A spraying drone of 50 kg stands on two parallel runners, and each is held by two fittings, 36 mm long with 20 mm bores, centred 68 mm either side of its middle, with parallel M3 bolts across their centres. Foam sleeves with an 18.5 mm bore, 215 mm long, push on at both ends and touch the ground, and bought end caps suit a 20 mm tube with a wall of 1 to 2 mm. The centre of mass is about 390 mm above the ground and up to 20 mm off the middle, the drone must lean 30° forward or back before it tips, a touchdown puts 245 N on each foam sleeve, and 6,000 runners a year will work in mud and fertiliser.

The fittings set the diameter, so what remains is length, wall and material. Leaning 30° needs 390 × tan 30° = 225 mm of reach beyond the centre of mass, or 245 mm from the middle. I make the runner 650 mm long, which gives about 38° and lets both foam sleeves sit clear of the fittings.

A sleeve's middle is then about 220 mm from the runner's, 152 mm beyond its fitting's centre. Touchdown gives 245 × 0.152 = 37 N m. A 20 × 1.5 mm tube has 375 mm³ of section, so 99 MPa, which 6061-T6 carries with margin. All the load on one tip would bend it; a thicker wall would cost weight on every flight.

The tube is sawn and anodised against fertiliser. Two 3.2 mm cross holes, at 68 mm either side of the middle, take M3 bolts that pin it in its fittings, so it can neither slide nor turn.

The part in CadQuery (millimetres):

```python
"""Skid."""

import cadquery as cq

TUBE_WALL = 1.5
SKID_L = 650
LEG_Y = 68
LEG_D = 20

holes = (
    cq.Workplane("YZ")
    .pushPoints([(0, LEG_Y), (0, -LEG_Y)])
    .circle(3.2 / 2)
    .extrude(LEG_D, both=True)
)

skid = (
    cq.Workplane("XY")
    .circle(LEG_D / 2)
    .circle(LEG_D / 2 - TUBE_WALL)
    .extrude(SKID_L)
    .translate((0, 0, -SKID_L / 2))
    .cut(holes)
)

result = skid
```
